Behind a toy robot's dark visor, two eyes light up as fields of dots with a dark pupil. This part shapes that light and keeps it from leaking between the eyes. We need 60,000 a year.

Datum: the front face of the eye board, midway between its two screw holes.

- Board: 50 mm wide, from 4.5 mm below the datum to 27 mm above it. Its screw holes are at 17 mm left and right.
- Visor: two bosses in line with those holes end 1.4 mm ahead of the board. The 2 mm screws run through the board into them and clamp whatever lies between.
- Diffusers: two opal cups over the lamps, 19.0 x 16.4 mm and 7.15 mm high, centred 13.5 mm left and right and 16 mm up. They have no fixing of their own.
- Each eye: about 30 separate round dots, with corners and pupil dark.
- Indoors, no load beyond drops.

Light may leave only through the dots, so the part is black ABS, moulded in one piece with a hood over each diffuser.

A plate 1.4 mm thick fills the gap between board and visor bosses, and the two screws clamp it there through 2.3 mm holes. Each hood is 19.2 x 16.6 mm inside, 0.1 mm clear of its diffuser all round, and 7.2 mm deep, so the cup is trapped with 0.05 mm of play and needs no glue.

Walls and roof are 1.2 mm. The roof carries a grid of seven by six places at 2.6 mm pitch. Leaving out four corners and a pupil of three by two gives 32 dots an eye. Each hole is 1.6 mm wide, so 1 mm of plastic remains between neighbours. The holes run along the mould's pull and are formed by plain pins.

The model, in build123d:

```python
"""Eye mask. y points up and z forward to the visor; the brief's datum is at (0, 351, 28.6)."""

import math
from functools import cache
from build123d import *

DRAFT = math.tan(math.radians(0.7))
SMALL_SCREW = (2, 8, 3.8, 1.6)
EYE_SCREWS = [(17, 351)]
EYE_AT, EYE_PITCH, EYE_DOTS, EYE_MASK_Z, EYE_BOARD_Z = (13.5, 367), 2.6, (7, 6), 37, 27
EYE_DOT = 1.6
PUPIL = (3, 2)
EYE_BOX, EYE_PLATE = [count * EYE_PITCH + 1 for count in EYE_DOTS], [(25, 346.5), (25, 378)]
BOARD_THICKNESS = 1.6


def both(points):
    """Each point and its mirror image across x = 0."""
    return [(way * x, y) for x, y in points for way in ((1, -1) if x else (1,))]


def whole(half):
    """A symmetric outline from its +x half."""
    return [*half, *((-x, y) for x, y in reversed(half) if x)]


def rectangle(width, height, centre=(0, 0)):
    return [(centre[0] + x * width / 2, centre[1] + y * height / 2) for x, y in ((-1, -1), (1, -1), (1, 1), (-1, 1))]


def outline(points, radius=0, grow=0, z=0):
    """A counter-clockwise polygon, grown all round, with rounded corners."""
    corners, spans = [Vector(x, y, z) for x, y in points], []
    for before, at, after in zip(corners[-1:] + corners, corners, corners[1:] + corners[:1]):
        a, b = (at - before).normalized(), (after - at).normalized()
        turn, out = math.atan2(a.cross(b).Z, a.dot(b)), (a + b).cross(Vector(0, 0, 1)).normalized()
        tip = at + out * (grow / math.cos(turn / 2))
        fits = min(radius, 0.45 * min((at - before).length, (after - at).length) / abs(math.tan(turn / 2)))
        r = max(fits + grow * math.copysign(1, turn), 0.25) if radius else 0
        run = r * abs(math.tan(turn / 2))
        spans.append((tip - a * run, tip - out * math.copysign(r / math.cos(turn / 2) - r, turn), tip + b * run))
    edges = []
    for span, following in zip(spans, spans[1:] + spans[:1]):
        edges += [Edge.make_three_point_arc(*span)] if radius else []
        edges.append(Edge.make_line(span[2], following[0]))
    return Wire(edges)


def stack(points, levels, radius=0):
    """A loft of one outline through levels (z, grown by)."""
    return Solid.make_loft([outline(points, radius, grow, z) for z, grow in levels], ruled=True)


def prism(points, z0, z1, radius=0, grow=0, draft=0):
    """An outline from z0 to z1; it widens by the draft on the way."""
    if not draft:
        return Solid.extrude(Face(outline(points, radius, grow, z0)), (0, 0, z1 - z0))
    return stack(points, [(z0, grow), (z1, grow + draft * abs(z1 - z0))], radius)


def eye_dots():
    """Each eye is a field of dots without its corners and its pupil."""
    across, up = ([k - (count - 1) / 2 for k in range(count)] for count in EYE_DOTS)
    lit = [(i, j) for i in across for j in up if (abs(i), abs(j)) != (across[-1], up[-1]) and (abs(i) > PUPIL[0] / 2 or abs(j) > PUPIL[1] / 2)]
    return [(x + i * EYE_PITCH, y + j * EYE_PITCH) for x, y in both([EYE_AT]) for i, j in lit]


@cache
def make_eye_mask():
    """A hood over each eye's diffuser, pierced with the dot pattern."""
    foot = EYE_BOARD_Z + BOARD_THICKNESS
    with BuildPart() as mask:
        add(prism(whole(EYE_PLATE), foot, foot + 1.4, 4))
        for at in both([EYE_AT]):
            box = rectangle(*EYE_BOX, at)
            add(prism(box, foot, EYE_MASK_Z, 2, 1.2, -DRAFT))
            add(prism(box, foot, EYE_MASK_Z - 1.2, 2, 0, -DRAFT), mode=Mode.SUBTRACT)
        with BuildSketch(Plane.XY.offset(foot)):
            with Locations(eye_dots()):
                Circle(EYE_DOT / 2)
            with Locations(both(EYE_SCREWS)):
                Circle(SMALL_SCREW[0] / 2 + 0.15)
        extrude(amount=EYE_MASK_Z - foot, mode=Mode.SUBTRACT)
    return mask.part


result = make_eye_mask()
```
